The last link of a demolition arm is a welded box, and this is its lower skin. Datum is the wrist pivot, x toward the tool pivot at 800 mm, y up.

Two side plates stand 110 mm apart. Their lower edge has a hollow of 125 mm radius about (330, -185), then runs nearly straight to a rounding of 50 mm about (697, -20). A 70 mm tube crosses the box at that last point. A cylinder's eye, 70 mm in diameter, turns on a pin at (144, -160) and must stay free. The upper skin is 8 mm thick and lies about 109 mm from this one, middle to middle, at half length.

The cylinder puts up to 27 kN m into the link at the wrist, and a breaker adds its blows. We build 150 arms a year.

As the lower flange of a box, this skin works in tension and compression. If the two skins alone carried 27 kN m at half length, each would take 27 kN m / 0.109 m = 248 kN. On 110 × 8 mm that is 281 MPa, under the yield point of 355 MPa, and the side plates relieve it further. So 8 mm of S355 is enough against yielding.

The blows tire the welds, and there the yield point is no help. For a fillet weld along a box, class 100 in EN 1993-1-9, a swing of 281 MPa is good for 2 million × (100 / 281)³ = 90,000 loadings. Only if no swing ever passes 74 MPa does it last without limit, which is 74 MPa × 880 mm² × 0.109 m = 7.1 kN m at half length. The cylinder's full push passes that: with the load at the tool pivot, half of its 27 kN m is left at half length, 13.5 kN m. Smaller swings then tire the weld too, down to 40 MPa. So strain gauges on the first arm must count every swing above 40 MPa in real breaking, from pressing on as well as from the blows, and their damage must be summed; until then the skin's life is open.

One strip, laser-cut and bent once, follows the side plates. The bend has an inside radius of 125 mm, the same as their hollow, so the weld keeps an even seat and the force meets no sharp corner.

The strip starts at (196, -142), about 17 mm clear of the cylinder's eye. From the bend it runs nearly level to x = 745 and passes about 4 mm under the cross tube. Past x = 717 the plates' lower edge rises toward the tool pivot and the strip does not, so its end stands 5.6 mm below that edge; there the weld lies in the corner under the plates. It fills the full 110 mm between the sides.

The part in OpenSCAD (millimetres):

```openscad
// Arm 3 belly.

$fn = 360;

ARM3_HALF = 55;
ARM_SKIN = 8;
ARM3_BELLY = [[196, -142], [275, -56], [745, -68]];
BEND_RADIUS = 125;

function polar(length, angle, start = [0, 0]) = start + length * [cos(angle), sin(angle)];

function bearing(start, end) = atan2(end[1] - start[1], end[0] - start[0]);

function arc(centre, radius, from, to) =
    let (steps = ceil($fn * abs(to - from) / 360))
    [for (i = [0 : steps]) polar(radius, from + (to - from) * i / steps, centre)];

// Sheet seen on edge: it lies to the left of the line, which bends once, to the right, with that inside radius.
module bent_section(line, thickness, radius) {
    before = bearing(line[0], line[1]) + 90;
    after = bearing(line[1], line[2]) + 90;
    centre = polar(-radius / cos((after - before) / 2), (before + after) / 2, line[1]);

    polygon(concat(
        [line[0]],
        arc(centre, radius, before, after),
        [line[2], polar(thickness, after, line[2])],
        arc(centre, radius + thickness, after, before),
        [polar(thickness, before, line[0])]
    ));
}

// A bent strip, as wide as given along z.
module folded(line, thickness, radius, width) {
    linear_extrude(height = width, center = true)
        bent_section(line, thickness, radius);
}

folded(ARM3_BELLY, ARM_SKIN, BEND_RADIUS, 2 * ARM3_HALF);
```
